This is the rear half of a humanoid robot's head. The face half, with the ears, is mounted first; this one closes the head from behind.

Datum: where the nod axis crosses the neck axis; y to the rear, z up.

- The styled outer surface is given: 182 mm wide, up to z 254, back to y 103.
- The face's edge follows the head's widest line, from about y −23.5 at z 7 through y −5.5 at z 80 to y −2 from z 160 up.
- Two spacers from the face end at x ±44, y 50, z 190, each with an M4 thread.
- Round ears of 84 mm sit at y −4, z 123. Behind each, a lug 22 mm high reaches inside this half at y 40.
- The neck is 84 mm across and ends at z 10. The head nods 25° down and 10° up.
- Painted; light knocks only; the neck servo carries its weight.
- It comes off for service. 200 a year.

The shell is doubly curved and needs screw pillars inside. Thermoforming would leave those to be glued in, so I mould it in ABS with a 2.5 mm wall. Its edge follows the widest line, so the shell opens towards the face and leaves the mould without slides; the small flat at the crown and the pillars have 0.8° of draft.

Two pillars, 12 mm across at their ends, meet the spacers at y 50. Each is hollow from behind, with an 8 mm well that hides an M4 head and a 2.5 mm floor under it. Two screws are all that service has to undo.

The ears' lugs lie 0.3 mm inside the wall and stop the shell from shifting sideways, so it needs no screws lower down. Both flanks are cut out round the ears. At the bottom the opening reaches back to y 49, 7 mm behind the neck, which leaves room to nod.

The model, in FreeCAD:

```python
"""Skull. The brief's datum lies at x 0, y 10, z 705 here; the axes point the same way."""

import math
import FreeCAD as App
import Part
from FreeCAD import Vector

NOD_Z = 705
CLEARANCE = {2.5: 2.9, 3: 3.4, 4: 4.5, 5: 5.5, 6: 6.6, 8: 9, 10: 11}
MOULD_DRAFT = 0.8
HEAD_ROWS = (
    (686, -14, 14, -66, -34, 2), (694, -32, 32, -75, 6, 2), (712, -51, 51, -83, 56, 2), (745, -73, 73, -92, 89, 2.15),
    (785, -86, 86, -97, 106, 2.2), (825, -91, 91, -99, 112, 2.25), (865, -91, 91, -97, 113, 2.25), (900, -84, 84, -88, 104, 2.2),
    (928, -67, 67, -68, 84, 2.1), (947, -44, 44, -42, 58, 2), (956, -22, 22, -17, 33, 2), (959, -6, 6, 1, 15, 2))
HEAD_WALL = 2.5
HEAD_PILLAR = (44, 895)
PILLAR_Y = (-60, 60)
NECK_OPENING = ((47.5, -51, 30), (45.5, 59, 44))  # its +X half
EAR_D, EAR_Y, EAR_Z, EAR_X = 84, 6, 828, (74, 97)


def slope(angle):
    return math.tan(math.radians(angle))


def outline(corners, z):
    """A face at height z through corners (x, y, radius)."""
    ends = []
    for before, corner, after in zip([corners[-1], *corners[:-1]], corners, [*corners[1:], corners[0]]):
        at, size = Vector(corner[0], corner[1], z), corner[2]
        back = (Vector(before[0], before[1], z) - at).normalize()
        on = (Vector(after[0], after[1], z) - at).normalize()
        half = back.getAngle(on) / 2
        reach = size / math.tan(half)
        ends.append((at + back * reach, at + (back + on).normalize() * (size / math.sin(half) - size), at + on * reach))
    edges = []
    for here, following in zip(ends, [*ends[1:], ends[0]]):
        edges.append(Part.Arc(*here).toShape())
        edges.append(Part.LineSegment(here[-1], following[0]).toShape())
    return Part.Face(Part.Wire(edges))


def both_sides(half):
    """The corners of an outline that is symmetric about x = 0, from those of its +X half."""
    return [*half, *((-c[0], *c[1:]) for c in half[::-1] if abs(c[0]) > 1e-6)]


def even(rows, count):
    """Rows at even steps, on curves that pass through the given ones and never overshoot them."""
    steps = [math.hypot(b[0] - a[0], max(abs(v - u) for u, v in zip(a[1:], b[1:]))) for a, b in zip(rows, rows[1:])]
    rates = [[(v - u) / h for u, v in zip(a, b)] for a, b, h in zip(rows, rows[1:], steps)]
    slopes = [rates[0], *([2 * p * q / (p + q) if p * q > 0 else 0 for p, q in zip(a, b)] for a, b in zip(rates, rates[1:])), rates[-1]]
    out = []
    for i in range(count):
        s, k = i * sum(steps) / (count - 1), 0
        while k < len(steps) - 1 and s > steps[k]:
            s, k = s - steps[k], k + 1
        t, h = s / steps[k], steps[k]
        weights = ((1 + 2 * t) * (1 - t) ** 2, t * (1 - t) ** 2 * h, t * t * (3 - 2 * t), t * t * (t - 1) * h)
        out.append([sum(w * v for w, v in zip(weights, values)) for values in zip(rows[k], slopes[k], rows[k + 1], slopes[k + 1])])
    return out


def oval(u0, u1, v0, v1, fullness):
    """Points round a section: fullness 2 is an ellipse, 6 nearly square."""
    rim = [(math.cos(math.radians(angle)), math.sin(math.radians(angle))) for angle in range(-90, 270, 15)]
    reach = [(abs(c) ** fullness + abs(s) ** fullness) ** (1 / fullness) for c, s in rim]
    return [((u0 + u1 + (u1 - u0) * c / r) / 2, (v0 + v1 + (v1 - v0) * s / r) / 2) for (c, s), r in zip(rim, reach)]


def closed_curve(points):
    curve = Part.BSplineCurve()
    curve.interpolate(Points=points, PeriodicFlag=True, Parameters=[float(i) for i in range(len(points) + 1)])
    return Part.Wire([curve.toShape()])


def sculpted(rows, wall=0.0, count=12):
    """A loft along Z through rows (height, u from, u to, v from, v to, fullness); with wall, the room inside it."""
    rows, sections = even(rows, count), []
    for k, row in enumerate(rows):
        low, high = rows[max(k - 1, 0)], rows[min(k + 1, count - 1)]
        u0, u1, v0, v1 = (row[i] + wall * math.hypot(1, (high[i] - low[i]) / (high[0] - low[0])) * (1 if i % 2 else -1) for i in range(1, 5))
        if min(u1 - u0, v1 - v0) > 8 * wall:
            sections.append(closed_curve([Vector(x, y, row[0]) for x, y in oval(u0, u1, v0, v1, row[5])]))
    return Part.makeLoft(sections, True, False, False, 8)


def bosses(y, points, d, height):
    """Cylinders toward the back from y, at points (x, z)."""
    return [Part.makeCylinder(d / 2, height, Vector(x, y, z), Vector(0, 1, 0)) for x, z in points]


def drafted(y, points, d, height, draft=MOULD_DRAFT):
    """Bosses that widen from y by a mould's draft."""
    return [Part.makeCone(d / 2, d / 2 + height * slope(draft), height, Vector(x, y, z), Vector(0, 1, 0)) for x, z in points]


def head_body(wall=0.0):
    """The small flats at crown and chin have draft."""
    body = sculpted(HEAD_ROWS, wall, 26)
    flats = [face.CenterOfMass for face in body.Faces if isinstance(face.Surface, Part.Plane)]
    chin, crown = sorted(flats, key=lambda p: p.z)
    for at, way, up in ((crown, 1, 1), (crown, -1, 1), (chin + Vector(0, 12, 0), -1, -1)):
        waste = Part.makeBox(400, 400, 50, Vector(-200, -200, 0))
        waste.Placement = App.Placement(at, App.Rotation(Vector(0, 0, 1), Vector(0, way * slope(MOULD_DRAFT), up)))
        body = body.cut(waste)
    return body


def mirrored(points):
    return [(side * x, y) for x, y in points for side in (1, -1)]


HEAD_PILLARS = mirrored([HEAD_PILLAR])


def head_side(side):
    """A block before (-1) or behind (1) the seam, which follows the head's widest line."""
    seam = [Vector(0, (front + back) / 2, z) for z, _, _, front, back, _ in even(HEAD_ROWS, 12)]
    low, high = seam[0], seam[-1]
    curve = Part.BSplineCurve()
    curve.interpolate(seam)
    border = Part.makePolygon([
        high, Vector(0, high.y, high.z + 30), Vector(0, side * 140, high.z + 30),
        Vector(0, side * 140, low.z - 30), Vector(0, low.y, low.z - 30), low])
    face = Part.Face(Part.Wire([curve.toShape(), *border.Edges]))
    return face.extrude(Vector(120, 0, 0)).fuse(face.extrude(Vector(-120, 0, 0)))


def head_shell():
    """The back of the head."""
    room = head_body(HEAD_WALL)
    for pillar in drafted(PILLAR_Y[1], HEAD_PILLARS, 12, 60):
        room = room.cut(pillar)
    shell = head_body().cut(room)
    shell = shell.cut(outline(both_sides(NECK_OPENING), NOD_Z - 35).extrude(Vector(0, 0, 70)))
    shell = shell.cut(head_side(-1))
    for x in (-EAR_X[1], EAR_X[0] - 10):
        shell = shell.cut(Part.makeCylinder(EAR_D / 2, EAR_X[1] - EAR_X[0] + 10, Vector(x, EAR_Y, EAR_Z), Vector(1, 0, 0)))
    return shell


def screw_wells():
    return drafted(PILLAR_Y[1] + HEAD_WALL, HEAD_PILLARS, 8, 60)


skull = head_shell()
for tool in screw_wells() + bosses(PILLAR_Y[1], HEAD_PILLARS, CLEARANCE[4], HEAD_WALL):
    skull = skull.cut(tool)

result = skull.removeSplitter()
Part.show(result)
```
